Carries earth straight through a plug-in timer, from the side contacts of its Type F plug to those of its socket. Heights are from the plug's face; y is measured from the shared axis.

- Plug end: contacts 32 mm apart outside, bared by windows about 4.6 mm wide at the narrowest, from the face to 18.5.
- Channel through the case: floor at height 2, 4.8 mm wide there and wider above, ending at 39.5.
- A plastic keel, tapering to 1.3 mm thick, presses on the strap's middle and backs both sides up to 30.8 mm across.
- Socket floor, 55.5 to 57: slots 4.9 x 3.5 mm, centred at y ±16.
- A load's plug has earth contacts 32 mm apart, and must be gripped between the floor and 74.5, with a lead-in.
- Outdoor damp; rated current 16 A. 200,000 a year.

One strip does the whole job, so there is no joint to loosen or corrode in the earth path. It has to conduct and to stay springy, which points to phosphor bronze. A progressive die cuts and bends it.

The strip is 4.5 mm wide and 0.6 mm thick, a section of 2.7 mm². It is a deep U. The base lies on the channel's floor, under the keel, and has a 2 mm pilot hole for the die. The sides rise 32 mm apart over their outer faces and are the plug's contacts.

Above the channel each arm leans out, passes the socket's slot, then leans in to a rounded contact point near height 67. There the inner faces are about 29 mm apart, so a plug 32 mm across pushes each arm out by about 1.4 mm. The tips flare outward as the lead-in. All bends have an inside radius of 1.8 mm, three times the thickness, to avoid cracks.

The part in OpenSCAD (millimetres):

```openscad
/*
Earth strap. One strip is both side contacts of the plug and both earth springs of the socket.

z = 0 is the case's front face, 67.5 above the plug's face; y = 0 is the shared axis.
*/

$fn = 96;
eps = 0.01;

BACK = -37;
EARTH_Y = 16;
PLUG_LENGTH = 18.5;
NECK = 12;
CHANNEL_TOP = -28;
SHOULDER = BACK - NECK;
PLUG_FACE = SHOULDER - PLUG_LENGTH;
PLUG_FLOOR = PLUG_FACE + 2;
STRIP = 0.6;
STRAP_WIDTH = 4.5;
STRAP_R = 1.8;
STRAP_HOLE = 2;
STRAP_LINE = [
    [EARTH_Y - STRIP / 2, PLUG_FLOOR + STRIP / 2],
    [EARTH_Y - STRIP / 2, CHANNEL_TOP + 1],
    [17.3, -11.5],
    [14.7, 0],
    [17.2, 3]
];

function reverse(list) = [for (i = [len(list) - 1 : -1 : 0]) list[i]];

function heading(a, b) = atan2(b.y - a.y, b.x - a.x);

function left(angle) = [-sin(angle), cos(angle)];

// The arc at corner b, on the face that lies d to the left of the centre line; r is the centre line's radius.
function bend(a, b, c, r, d) =
    let (
        u = (b - a) / norm(b - a),
        v = (c - b) / norm(c - b),
        start = heading(a, b),
        turn = atan2(cross(u, v), u * v),
        s = sign(turn),
        setback = r * tan(abs(turn) / 2),
        centre = b - u * setback + left(start) * s * r,
        steps = ceil(abs(turn) * $fn / 360)
    )
    [for (i = [0 : steps]) centre - left(start + turn * i / steps) * (s * r - d)];

// One face of the strip, d to the left of the centre line.
function face(line, r, d) =
    let (n = len(line))
    concat(
        [line[0] + left(heading(line[0], line[1])) * d],
        [for (i = [1 : n - 2]) each bend(line[i - 1], line[i], line[i + 1], r, d)],
        [line[n - 1] + left(heading(line[n - 2], line[n - 1])) * d]
    );

// A strip bent along a centre line in y and z, to both sides of y = 0.
module bent_strip(half, radius, width) {
    line = concat([for (p = reverse(half)) [-p.x, p.y]], half);
    r = radius + STRIP / 2;
    rotate([90, 0, 90])
        linear_extrude(width, center = true)
            // out along one face of the strip, back along the other
            polygon(concat(face(line, r, STRIP / 2), reverse(face(line, r, -STRIP / 2))));
}

module strap() {
    difference() {
        bent_strip(STRAP_LINE, STRAP_R, STRAP_WIDTH);
        translate([0, 0, PLUG_FLOOR - eps])
            cylinder(d = STRAP_HOLE, h = STRIP + 2 * eps);
    }
}

strap();
```
